Design the fixed pivot between a wall bracket and the free end of a motorised roller blind. Heights run from the bracket's face.

- The bracket's two steel prongs, 1 mm thick and 5 mm wide, lie 7.5 mm above and below the axis. They enter from the back, between 1.2 and 2.5 mm height, and reach 8 mm past the axis.
- The blind turns on this part with an acetal bush: 8.6 mm bore, from 4.5 to 13.5 mm height. The bush's face must not rub on the foot.
- Two sprung lips on the bush close to 7.5 mm across, their catching faces at 19.8 mm. They must click on and keep the blind from sliding off.
- A bolt's head begins at 24.5 mm. Its 3 mm hex key must reach it from the bracket's side, and the bolt must not be able to back out.
- Load: 40 N across the axis, at up to 28 rpm, dry and indoors.

One per blind, 40,000 a year.

Foot and pivot are one PA6 moulding; nylon runs well against the acetal bush. The foot is 27 × 24.4 mm with two channels, 5.4 mm wide and 1.3 mm high, open to the back for the prongs.

The pin is 8.4 mm thick, 0.2 mm free in the bush. It stays whole over the bush's full length, so no edge runs in the bearing. A small collar at 4.3 mm keeps the bush off the foot. With 40 N at the bush's middle, 4.7 mm from the collar, the hollow pin bends with 40 × 4.7 / 53 = 3.5 MPa.

Beyond the journal the pin narrows to 7.2 mm for the lips, and a head of 8.4 mm follows at 20.1 mm. Its tapered tip spreads the lips as the pin goes in, and they close behind it with 0.3 mm of play.

A 4.2 mm bore lets the hex key through, which is 3.5 mm over its corners. The pin ends at 23.9 mm, 0.6 mm before the bolt's head, and so keeps the bolt in.

The model, in build123d:

```python
"""Idle connector. A foot for the wall bracket, with the bearing pin: a whole journal, and beyond it a neck for the bush's lips.
The hex key reaches the blind's bolt through its bore."""

from math import cos, radians, sin, tan
from build123d import *

DRAFT = 0.6
FRONT = 180
FOOT_H = 2.5
COVER_T = 1.3
FOOT_W = 24.4
CHANNEL_Y, CHANNEL_W, CHANNEL_H = 7.5, 5.4, 1.3  # takes the prongs of the wall bracket, 1 mm steel
CHANNEL_SPAN, FOOT_RECESS, FOOT_WINDOWS = (-8, 23), (-8, 12), ((-8, -2), (3, 12))
END_X, END_FLANGE_T = 699.5, 2
END_BUSH_LEN = 9
IDLE_PIN_D = 8.4
IDLE_BORE = 4.2
CATCH_Z = 15.3
CATCH = 0.5
BOLT_Z = 22
IDLE_X, IDLE_SIZE, IDLE_TAB = 706, (27, FOOT_W), (16.5, 8.4)
IDLE_COLLAR_Z = IDLE_X - END_X - END_FLANGE_T - 0.2
IDLE_LEN = IDLE_X - END_X + BOLT_Z - 4.6  # its tip stays clear of the bolt's head, and keeps it in


def lean(height):
    """How far a drafted wall leans in over that height."""
    return height * tan(radians(DRAFT))


def polar(r, angle):
    return r * cos(radians(angle)), r * sin(radians(angle))


def half_section(*points, plane=Plane.XZ):
    with BuildSketch(plane) as sketch:
        with BuildLine():
            Polyline(*points, close=True)
        make_face()
    return sketch.sketch


def bar(x0, x1, width, z=0, y=0, angle=0):
    """A rectangle from x0 to x1 at height z, turned about the axis."""
    with BuildSketch(Plane((0, 0, z), x_dir=(*polar(1, angle), 0), z_dir=(0, 0, 1))) as sketch:
        with Locations(((x0 + x1) / 2, y)):
            Rectangle(x1 - x0, width)
    return sketch.sketch


def flatted(d, across, z=0):
    """A circle with two flats, which face front and back."""
    with BuildSketch(Plane.XY.offset(z)) as sketch:
        Circle(d / 2)
        Rectangle(across, d + 1, mode=Mode.INTERSECT)
    return sketch.sketch


def foot_channels(spans, z):
    """Stretches of the two channels of a bracket foot."""
    with BuildSketch(Plane.XY.offset(z)) as sketch:
        for x0, x1 in spans:
            with Locations(((x0 + x1) / 2, CHANNEL_Y), ((x0 + x1) / 2, -CHANNEL_Y)):
                Rectangle(x1 - x0, CHANNEL_W)
    return sketch.sketch


def make_foot_rooms():
    """The channels that the bracket's prongs slide into from the back, with the windows over them."""
    with BuildPart() as rooms:
        extrude(foot_channels([CHANNEL_SPAN], FOOT_H - CHANNEL_H), CHANNEL_H)
        extrude(foot_channels(FOOT_WINDOWS, 0), FOOT_H)
        extrude(foot_channels([FOOT_RECESS], 0), 0.3)
    return rooms.part


r, back, neck = IDLE_PIN_D / 2, FOOT_H + COVER_T, IDLE_PIN_D / 2 - CATCH - 0.1
journal, head = IDLE_COLLAR_Z + END_BUSH_LEN + 0.4, IDLE_COLLAR_Z + CATCH_Z + 0.5
with BuildPart() as connector:
    with BuildSketch():
        RectangleRounded(*IDLE_SIZE, 1.5)
    extrude(amount=back, taper=DRAFT)
    extrude(bar(0, *IDLE_TAB, angle=FRONT), FOOT_H)
    add(make_foot_rooms(), mode=Mode.SUBTRACT)
    extrude(flatted(12, 9.2, back).rotate(Axis.Z, 90), IDLE_COLLAR_Z - back)
    revolve(half_section((0, IDLE_COLLAR_Z), (r, IDLE_COLLAR_Z), (r, journal), (neck, journal + 1.5), (neck, head), (r, head), (r, head + 0.8),
                         (r - 0.9, IDLE_LEN), (0, IDLE_LEN)), Axis.Z)
    revolve(half_section((0, 0), (IDLE_BORE / 2 + lean(IDLE_LEN), 0), (IDLE_BORE / 2, IDLE_LEN), (0, IDLE_LEN)), Axis.Z, mode=Mode.SUBTRACT)

result = connector.part
```
